A pallet truck's fork is a folded steel channel, open below. It is too weak near its heel and needs a stiffener inside each side wall. Lengths run from the heel toward the tip, heights from the fork's top face.

- The channel is S355, 170 mm wide, 60 deep and 8 thick, with inner corner radii of 12 mm.
- Each fork carries 6.9 kN, centred at 600 mm and spread along a 1,200 mm pallet, thousands of times a year.
- Behind the heel the fork runs on for 105 mm through the carriage that holds it.
- A tube of 6 mm for a sensor lead lies along the side wall, 17 to 23 mm down.
- The truck's leg stands inside the lowered fork. Its sides are 27 mm from the fork's walls up to about 375 mm, and then come closer by 4 mm in every 10.
- Nothing may stand below the fork's lower edge.
- 1,200 a year, two for each fork.

At the heel the fork bends with 6.9 kN × 600 mm = 4.1 kN m. The bare channel would see about 280 MPa at its lower edge, too much for repeated loads. Most of the gain comes from steel low in the section, so the doubler fills the wall from the lower edge up to the lead tube, 37 mm high.

It is 20 mm thick, which leaves 7 mm to the leg and about 5 at its end. Two of them bring the heel to about 100 MPa. The doubler is laser-cut from S355, like the fork, and welded to it. A square lower edge would leave no place for the long weld. The lower edges are flush, so a bead there would stand below the fork, and above the doubler a torch finds only 15 mm, with the tube in the corner of one wall. So the lower edge has a bevel of 6 mm at 45° on the face toward the wall. The weld fills it and is ground flush. The bevel runs straight from the rear until it comes out 12 mm past the point where the edge begins to rise. There the edge is 6 mm up, and the weld goes on under it as a fillet of 6 mm. A bevel that stopped where the rise begins would leave the weld no depth at that point. Half of the doublers get the bevel on one face, half on the other. The program draws one hand, and the other is its mirror image.

It starts at the rear of the carriage and ends at 385 mm, where the bare channel is down to about 130 MPa. Over its last 60 mm the lower edge rises until 8 mm are left. The weld then ends nearer the neutral axis, where the stress is lower than at the fork's edge.

CAD program (FreeCAD, mm):

```python
"""Fork doubler. Runs out toward the neutral axis, so that its weld ends where the stress is low.

x = 0 is the heel, with the tip toward -x; z = 0 is the fork's top face; y = 0 is the middle of the doubler's thickness.
The fork's wall is on the +y side. The doubler for the other wall is the mirror image.
"""

import FreeCAD as App
import Part
from FreeCAD import Vector

FORK_H = 60
FORK_T = 8
FORK_R = 12
DOUBLER_X, DOUBLER_T, DOUBLER_SNIPE = -385, 20, (60, 8)
DOUBLER_BEVEL = 6  # weld groove of 45 degrees along the wall, filled and ground flush
CONDUIT_D = 6
CONDUIT_Z = -FORK_T - FORK_R
BOX_D = 105


def prism(points, along):
    """A solid from a closed outline through the corners, extruded along a vector."""
    return Part.Face(Part.makePolygon(points + points[:1])).extrude(along)


top, (run, tip) = CONDUIT_Z - CONDUIT_D / 2, DOUBLER_SNIPE
wall = DOUBLER_T / 2
doubler = prism([
    Vector(DOUBLER_X + run, -wall, -FORK_H),
    Vector(BOX_D, -wall, -FORK_H),
    Vector(BOX_D, -wall, top),
    Vector(DOUBLER_X, -wall, top),
    Vector(DOUBLER_X, -wall, top - tip),
], Vector(0, DOUBLER_T, 0))
bevel = prism([
    Vector(DOUBLER_X, wall, -FORK_H),
    Vector(DOUBLER_X, wall - DOUBLER_BEVEL, -FORK_H),
    Vector(DOUBLER_X, wall, DOUBLER_BEVEL - FORK_H),
], Vector(BOX_D - DOUBLER_X, 0, 0))
doubler = doubler.cut(bevel)  # comes out in the rising edge

result = doubler
Part.show(result)
```
